The belly of a tracked rescue robot closes its hull from below and carries the equipment inside. Datum: hull centre, x to the tail, y to the right, in mm.

- Side plates: outer faces y ±148; M3 threads at y ±143.5, x ±42, ±126, ±210.
- End sheets start at x ±230.4. Bars over these seams have M3 threads at x ±224, y ±33 and ±100.
- M3 equipment points: battery cradle x −46, −20, y ±60; strap posts −33, ±95; drivers x 16, 54, y −110, −58, −6, 46; chopper 193, ±35; contactor x −33, −5, y −124; radio and encoder x −110, −74, −52, −16, y 125; chain guides (150, 101), (200, 101), (−150, −101), (−200, −101).
- It cools the drivers.
- It slides over rubble and may carry the full 440 N on one stone.
- Dust and spray outside. 20 a year.

The floor must be smooth below, conduct heat and survive grounding. I make it a flat 460 × 296 mm sheet of 5052, 3 mm thick, laser-cut and painted. Its ends stop 0.4 mm short of the end sheets. Against dust and spray, its laps on the side plates and bars and all its screws are set in sealant, which isn't drawn.

With 440 N at the centre of a 280 mm span, a simply supported plate sags about 0.0158 × 440 × 280² / 177,000 = 3 mm, where 177,000 N mm is the sheet's bending stiffness.

All 46 holes take M3 countersunk screws from below, so no head catches on rubble. The countersink is 1.7 mm deep and leaves 1.3 mm of straight hole. Thinner sheet would leave the heads little to hold. The countersinks are cut in a jig after the laser.

Aluminium spreads the drivers' heat straight from their bases into the sheet. With no folds, the piece stays flat under them.

CAD program (build123d, mm):

```python
"""Floor."""

from build123d import *

REAR, FRONT = 1, -1
CLEAR = {3: 3.4, 4: 4.5, 5: 5.5, 6: 6.6}
SUNK_HEAD = 2.24  # times the thread
HALF_W = 148
SHEET = 3
BELLY = 25
FLOOR_X = 230
COVER_SCREW_Y = 143.5
FLOOR_SCREW_X = (-210, -126, -42, 42, 126, 210)
SILL_SCREW_X, SILL_SCREW_Y = (224, 237), (-100, -33, 33, 100)  # in the floor, in the end sheets
GUIDE_SCREW_X = (150, 200)
GUIDE_SCREW_Y = 101
BATTERY_X = -33
CRADLE_SCREWS = (26, 120)
STRAP_SCREW_Y = 95
DRIVER_X = 35
DRIVER_Y = (-110, -58, -6, 46)
DRIVER_SCREWS = 38
MODULE_Y = 125
RADIO_X = -92
VIDEO_X = -34
MODULE_SCREWS = 36
CONTACTOR_AT = (-19, -124)
CONTACTOR_SCREWS = 28
CHOPPER_X = 193
CHOPPER_SCREWS = 70
ON_FLOOR = (Align.CENTER, Align.CENTER, Align.MIN)


def corners(length, width, x=0.0, y=0.0):
    return [(x + i * length / 2, y + j * width / 2) for i in (-1, 1) for j in (-1, 1)]


def facing(point, way):
    """A screw's place: its head looks along way."""
    return Location(Plane(origin=point, z_dir=way))


def countersunk(d, depth):
    CounterSinkHole(CLEAR[d] / 2, SUNK_HEAD * d / 2, depth, 90)


EDGES = (-COVER_SCREW_Y, COVER_SCREW_Y)
FLOOR_SCREWS = [facing((x, y, BELLY), (0, 0, -1)) for y in EDGES for x in FLOOR_SCREW_X]
ON_SILL = lambda end, row: [facing((end * SILL_SCREW_X[row], y, BELLY), (0, 0, -1)) for y in SILL_SCREW_Y]
CRADLE_FEET = corners(*CRADLE_SCREWS, BATTERY_X)
DRIVER_FEET = [(DRIVER_X + k * DRIVER_SCREWS / 2, y) for y in DRIVER_Y for k in (-1, 1)]
MODULE_FEET = [(x + k * MODULE_SCREWS / 2, MODULE_Y) for x in (RADIO_X, VIDEO_X) for k in (-1, 1)]
STRAP_FEET = [(BATTERY_X, k * STRAP_SCREW_Y) for k in (-1, 1)]
GUIDE_FEET = [(end * x, end * GUIDE_SCREW_Y) for end in (REAR, FRONT) for x in GUIDE_SCREW_X]
CONTACTOR_HOLES, CHOPPER_HOLES = [(k * CONTACTOR_SCREWS / 2, 0) for k in (-1, 1)], [(0, k * CHOPPER_SCREWS / 2) for k in (-1, 1)]
UNIT_FEET = [(CHOPPER_X, y) for _, y in CHOPPER_HOLES] + [(CONTACTOR_AT[0] + x, CONTACTOR_AT[1]) for x, _ in CONTACTOR_HOLES] + DRIVER_FEET + MODULE_FEET + STRAP_FEET

with BuildPart() as floor:
    Box(2 * FLOOR_X, 2 * HALF_W, SHEET, align=ON_FLOOR)
    spots = [(s.position.X, s.position.Y) for s in FLOOR_SCREWS + ON_SILL(REAR, 0) + ON_SILL(FRONT, 0)] + CRADLE_FEET + GUIDE_FEET + UNIT_FEET
    with Locations([facing((x, y, 0), (0, 0, -1)) for x, y in spots]):
        countersunk(3, SHEET)

result = floor.part
```
